A hydraulic cylinder brakes the knee of a leg prosthesis. This rod joins its piston to the eye at the knee. Heights are above the cylinder's lower pivot, with the knee straight.

- Piston's upper face at 97 mm; it is phosphor bronze and has an M8 × 1 thread right through, 10 mm long.
- The eye is titanium grade 5. Its centre is at 169.64 mm and its lower face 16 mm below that. Its M8 × 1 thread is 10 mm deep and ends at a bush that must not be touched.
- Runs in a 10 mm guide bush, an O-ring and a wiper; stroke 32 mm, about 26 mm of it at every step.
- Push: 5.5 kN in use, 6.1 kN when the relief valve opens. Pull: 5 kN on the end stop.
- Oil inside; water and grit outside.
- 1,000 a year.

Between the two faces the rod must measure 169.64 - 16 - 97 = 56.64 mm. That length decides where the knee stops when straight, so I put a shoulder at each end and let the threads only hold.

The surface has to survive grit under the wiper, so it is 420 stainless, turned, hardened, ground to 9.93 mm and chromed 0.02 mm thick, which brings it to 9.97 mm. Threads and shoulders are masked from the chrome. Buckling is remote: even taking the whole 170 mm from pivot to eye as a 10 mm bar, it would need over 30 kN.

The weakest section is the 6.5 mm relief behind each thread, 33 mm²: 6.1 kN make 184 MPa. The shoulders are tighter. Against the eye, about 17 mm² remain after the chamfers, which is 350 MPa if the thread gives no help; the titanium yields at about 830. Against the piston it is about 19 mm² and 325 MPa, near the yield of drawn bronze. There the thread must help, and it can: alone it would take the push at about 40 MPa of shear.

The corners of both reliefs have a 0.2 mm radius, because in a hardened rod that is loaded at every step cracks can start at sharp ones. If a relief takes the whole load, from 5.5 kN of push to 5 kN of pull, that is 5.25 kN or 159 MPa either way. A sharp corner would raise this four times or more, to over 630 MPa; the radius keeps it to about 2.6 times, 410 MPa. Hardened 420 stands about 600 when polished but only about 400 as turned, so both reliefs, corners included, are polished after hardening. With its radius the relief is 6.9 mm across at the corners, which just clears the threads of piston and eye, 6.92 mm inside.

Each threaded end is 9.8 mm long, so it stops 0.2 mm short of the eye's bush. Slim tapers at the shoulders lead the rod through its seals.

CAD program (CadQuery, mm):

```python
"""Piston rod. Origin in the shoulder that the piston is screwed against."""

import math
import cadquery as cq

EYE = (-27.5, 3)
PIVOT = (-4, -165)
ROD_D, ROD_THREAD, ROD_THREAD_LENGTH = 10, 8, 10
GLAND_FOOT = 100
BUFFER = (15.5, 3)
EYE_SHANK = 16

# From the lower pivot to the rod's eye.
LONGEST = math.hypot(EYE[0] - PIVOT[0], EYE[1] - PIVOT[1])
ROD_LENGTH = round(LONGEST - EYE_SHANK - (GLAND_FOOT - BUFFER[1]), 2)

r, thread, neck = ROD_D / 2 - 0.015, ROD_THREAD / 2, ROD_THREAD / 2 - 0.75
end = [
    (r, -1),
    (r - 0.3, 0),
    (neck, 0),
    (neck, 1.5),
    (thread, 1.5),
    (thread, ROD_THREAD_LENGTH - 0.8),
    (thread - 0.6, ROD_THREAD_LENGTH - 0.2),
    (0, ROD_THREAD_LENGTH - 0.2),
]
rod = (
    cq.Workplane("XZ")
    .polyline([(x, -z) for x, z in reversed(end)] + [(x, ROD_LENGTH + z) for x, z in end])
    .close()
    .revolve(360, (0, 0, 0), (0, 1, 0))
)

# The reliefs' corners are rounded against fatigue; a larger radius would touch the threads of piston and eye.
rod = rod.edges("%CIRCLE").edges(cq.selectors.RadiusNthSelector(0)).fillet(0.2)

result = rod
```
